On the fixture plate of a dispensing cell we want a fixed stop that an operator can push something against by hand. It needs a face at least 30 mm high above the plate.

The plate is 15.88 mm thick and has one hole for the stop, countersunk from below for an M6 x 25 screw. From that hole's axis, the plate's side edge is 12 mm to the right, and the nearest corner of an upright cheek lies 15 mm behind and 13.6 mm to the left. The stop must clear both. Reckon with a push of 100 N at its top. Resin will drip on it now and then and gets scraped off. One per cell makes 12 a year.

A short piece of bar is enough. I take 19.05 x 25.4 mm flat bar in 6061: half of each side is 9.5 and 12.7 mm, inside the 12 and 15 mm allowed. It is cut 36 mm high, so the face has some height to spare. All sides are flat, which makes scraping off resin easy. Left sharp, its edges could cut the hands that push and scrape there, so all of them are broken by 0.3 mm.

The M6 x 25 screw stands 9.1 mm out of the plate, and I tap 12 mm from below so that it cannot bottom. A push of 100 N at the top gives 3.6 N m. Over the 9.2 mm to the nearer edge, inside its break, the screw must hold 390 N, little for an M6.

With a single screw, only friction keeps the block from turning. That is acceptable for a hand stop, but it is no precise datum; that would need two dowels as well, since about a single one the block could still turn by the screw's play in its hole.

CAD program (CadQuery, mm):

```python
"""Stop block."""

import cadquery as cq

EDGE_BREAK = 0.3  # on the cut edges that a hand meets
PLATE_19 = 19.05
INCH = 25.4

STOP_BLOCK_H = 36

# M6 tapped hole in the foot
THREAD_D, THREAD_DEPTH, PITCH = 6, 12, 1  # ISO metric coarse
DRILL_D = THREAD_D - PITCH
DRILLED = THREAD_DEPTH + 3 * PITCH  # depth of a blind hole's drill
DRILL_TIP = 0.3 * DRILL_D

foot_hole = (
    cq.Workplane("XZ")
    .polyline(
        [
            (0, 0),
            (THREAD_D / 2, 0),
            (THREAD_D / 2, THREAD_DEPTH),
            (DRILL_D / 2, THREAD_DEPTH),
            (DRILL_D / 2, DRILLED),
            (0, DRILLED + DRILL_TIP),
        ]
    )
    .close()
    .revolve(360, (0, 0, 0), (0, 1, 0))
)

stop = (
    cq.Workplane("XY")
    .box(PLATE_19, INCH, STOP_BLOCK_H, centered=(True, True, False))
    .edges()
    .chamfer(EDGE_BREAK)
    .cut(foot_hole)
)

result = stop
```
